- Carries a code disc and a small magnet on the tail of a motor shaft, up to 5000 rpm, with no play and no wobble.
- Datum: front end z = 0, z away from the motor.
- Shaft: cone 9 mm across at z = 0, tapering 1:10, ending at z = 7, with an M3 thread in its end. A keyway 2.05 mm wide, its floor 3.3 mm from the axis, begins at z = 3.5; a 2 x 5 dowel pin is to engage it.
- Disc: glass, 34 x 16.1 x 1, front face at z = 11.5; it is nudged true before its glue sets.
- Magnet: ring 12 x 6.5 x 3, rear face at z = 13. Its field must reach a sensor behind it. An M3 cap head fits inside.
- A fixed wall ends at z = -0.5, with a 13 mm hole. Around the hub is a 20 mm hole up to z = 2.
- 20,000 a year.

Wobble of the disc becomes reading error, so bore and disc face have to be cut in one chucking. That makes it a turned part. In 6061 aluminium it doesn't draw the magnet's field away from the sensor.

The conical bore is 0.015 mm smaller than the shaft. At 1:10 the screw pulls the hub on by the last 0.15 mm, and all play is gone. The bore is 7.5 mm deep against a 7 mm cone, so the shaft's end never stops it short. A 2 mm cross hole takes the dowel pin, whose tip enters the keyway and sets the angle.

A flange of 24 mm, 2 mm thick, supports the disc at z = 11.5. The 16 mm body passes through the disc with 0.1 mm to spare, which is the room for truing it. The magnet sits in a 12.1 mm pocket. At the front a 2 mm chamfer takes the nose away from the fixed wall.

The model, in build123d:

```python
"""Encoder hub."""

from build123d import *

M3_CLEAR = 3.4
CONE_D = 9
CONE_TAPER = 1 / 10
CONE_AT = 108.5
CONE_PRESS = 0.015  # on the diameter: the hub reaches its place when its screw has drawn it tight
HUB_D, HUB_L, HUB_BORE_L, HUB_FLANGE_D, HUB_FLANGE_AT, HUB_FLANGE_T, HUB_EDGE = 16, 13, 7.5, 24, 9.5, 2, 0.3
HUB_NOSE = 2  # a chamfer that keeps the hub clear of the fixed wall
HUB_PIN_D = 2
HUB_PIN_AT = 5
HUB_PIN_TIP = 3.5
GLUE_PLAY = 0.1
TURN_MAGNET_OD = 12
TURN_MAGNET_T = 3


def outline(corners, plane=Plane.XY):
    """A face through corners (u, v), or (u, v, radius) where they are rounded."""
    with BuildSketch(plane) as face:
        Polygon(*[corner[:2] for corner in corners], align=None)
        for radius in sorted({corner[2] for corner in corners if len(corner) > 2}):
            fillet([face.vertices().sort_by_distance((*c[:2], 0))[0] for c in corners if c[2:] == (radius,)], radius)
    return face.sketch


def section(*corners):
    """A half section (r, z), to be revolved about Z."""
    return outline(corners, Plane.XZ)


UNDER_FACE = (Align.CENTER, Align.CENTER, Align.MAX)


def on_top(height, z):
    """A plane that looks up (+Y), at that height over the axis and that place along it."""
    return Plane(origin=(0, height, z), x_dir=(-1, 0, 0), z_dir=(0, 1, 0))


def cone_r(station):
    return (CONE_D - (station - CONE_AT) * CONE_TAPER) / 2


def hub_cone(depth):
    """The point (r, z) of the hub's bore at that depth."""
    return cone_r(CONE_AT + depth) - CONE_PRESS / 2, depth


hub, flange, bore, pocket, edge = HUB_D / 2, HUB_FLANGE_D / 2, CONE_D / 2, (TURN_MAGNET_OD + GLUE_PLAY) / 2, HUB_EDGE
with BuildPart() as part:
    revolve(section((bore + edge, 0), (hub - HUB_NOSE, 0), (hub, HUB_NOSE), (hub, HUB_FLANGE_AT), (flange, HUB_FLANGE_AT),
                    (flange, HUB_FLANGE_AT + HUB_FLANGE_T),
                    (hub, HUB_FLANGE_AT + HUB_FLANGE_T), (hub, HUB_L - edge), (hub - edge, HUB_L), (pocket + edge, HUB_L), (pocket, HUB_L - edge),
                    (pocket, HUB_L - TURN_MAGNET_T), (M3_CLEAR / 2, HUB_L - TURN_MAGNET_T), (M3_CLEAR / 2, HUB_BORE_L),
                    hub_cone(HUB_BORE_L), hub_cone(edge)), Axis.Z)
    with Locations(on_top(hub, HUB_PIN_AT)):
        Cylinder(HUB_PIN_D / 2, hub - HUB_PIN_TIP, align=UNDER_FACE, mode=Mode.SUBTRACT)

result = part.part
```
